- Locks a drone's folding arm open. The arm swings up about a pin 17 mm outward of the latch's pivot and 66 mm below it.
- Datum: the latch's pivot, a fixed 6 mm pin; x runs outward.
- It must hold a 7 mm steel pin on the arm, at x = 30.1 mm and 0.6 mm above the pivot. The pin is an eccentric, which can be set 0.6 mm inward or outward and locked.
- It works in a slot 12.4 mm wide, whose floor is 10 mm below the pivot.
- A removable 5 mm safety pin crosses the slot at x = 8.5 mm, level with the pivot.
- An 8 mm coil spring pushes up at x = -25 mm; it is 21.5 mm long when fitted, from a seat 12.5 mm below the pivot.
- The inner arm has a raised sleeve, whose top lies 11 mm below the pivot and ends at x = -68 mm; a bolt head stands 3.3 mm high on it at x = -48 mm. From there the arm's tube runs on inward, with its top 15 mm below the pivot.
- Pull: 2.4 kN in a hard landing.
- It snaps shut by itself, opens by thumb, and takes up wear.
- 800 a year.

The hook's working face leans by 6°, so the spring drives it home like a wedge. Any friction above 0.11 keeps it from backing out. It can sink at least 1.1 mm more before the safety pin stops it. The hook turns 2° on the way, which eases its lean, so this takes up only 0.07 mm of wear; after that the eccentric pin is set anew. A ramp on the nose lets the rising pin lift the hook and snap in.

The pull runs 9 mm below the middle of the neck over the pin. At 7.4 x 12 mm the neck sees about 225 MPa, bending included, so the latch is 7075, at about half its yield.

The tail reaches 83 mm back, 15 mm past the end of the inner arm's sleeve, for the thumb. It turns 14° before it meets the arm, and that lifts the nose clear of the pin. A 3 mm deep pocket keeps the spring in place, and the 5.6 mm safety hole lets the wedge settle as it wears.

It is milled from flat bar, 12 mm thick for the slot, and hard anodised where steel rubs on it.

CAD program (CadQuery, mm):

```python
"""Fold latch. Its pivot, the brief's datum, lies at x = -17, z = 40; the pin that the arm swings about lies at x = 0, z = -26."""

import math
import cadquery as cq

DIHEDRAL = 2.5
PIN_W = -26
LATCH_AT = -17
CATCH_AT = 16
LATCH_W = 40
LATCH_T = 12
LATCH_FLOOR = 30
LATCH_TAIL = -100
LATCH_UNDER = 46
LATCH_TOP = 53
LATCH_BORE = 6.1
HOOK_LEAN, HOOK_TAKE_UP = 6, 1.5  # the hook is a self-locking wedge, which its spring drives home as it wears
CATCH_D = 7
SAFETY_AT = -8.5
SAFETY_SLACK = 5.6
SPRING_AT = -42
SPRING_SEAT = 8.5
SPRING_HIGH = 49


def sin(a):
    return math.sin(math.radians(a))


def cos(a):
    return math.cos(math.radians(a))


def tan(a):
    return math.tan(math.radians(a))


def about_pin(x, z, angle):
    """A point of the fold's side view, turned upward about the fold pin."""
    return x * cos(angle) - (z - PIN_W) * sin(angle), PIN_W + x * sin(angle) + (z - PIN_W) * cos(angle)


CATCH = about_pin(CATCH_AT, LATCH_W, DIHEDRAL)


def latch_side():
    """A thumb tail, a boss on the pivot, and a wedge hook with a ramp that the catch pin lifts."""
    x, z = CATCH
    r = CATCH_D / 2
    roof = z + r + HOOK_TAKE_UP
    throat, tip = [(x + r / cos(HOOK_LEAN) - (high - z) * tan(HOOK_LEAN), high) for high in (roof, z - r)]
    side = (
        cq.Workplane("XZ")
        .polyline([(LATCH_TAIL, LATCH_TOP), (LATCH_TAIL, LATCH_UNDER), (LATCH_AT - 13, LATCH_UNDER), (LATCH_AT - 5, LATCH_FLOOR + 3.5), (x - 18, LATCH_FLOOR + 1.2),
                   (x - 14, LATCH_FLOOR + 1.2), (x - 9, roof), throat, tip, (tip[0] + 2, z - r), (x + 15, LATCH_UNDER), (x + 11, LATCH_TOP)])
        .close()
        .extrude(LATCH_T / 2, both=True)
    )
    for corner, radius in (((LATCH_AT - 13, LATCH_UNDER), 5), ((x - 9, roof), 3), (throat, 2.7), ((LATCH_TAIL, LATCH_TOP), 3), ((x + 11, LATCH_TOP), 4)):
        side = side.edges("|Y").edges(cq.selectors.NearestToPointSelector((corner[0], 0, corner[1]))).fillet(radius)
    return side


part = latch_side()
for x, d in ((LATCH_AT, LATCH_BORE), (SAFETY_AT, SAFETY_SLACK)):
    part = part.cut(cq.Workplane("XZ").center(x, LATCH_W).circle(d / 2).extrude(LATCH_T / 2, both=True))
part = part.cut(cq.Workplane("XY", origin=(SPRING_AT, 0, SPRING_HIGH)).circle(SPRING_SEAT / 2).extrude(-5))

result = part
```
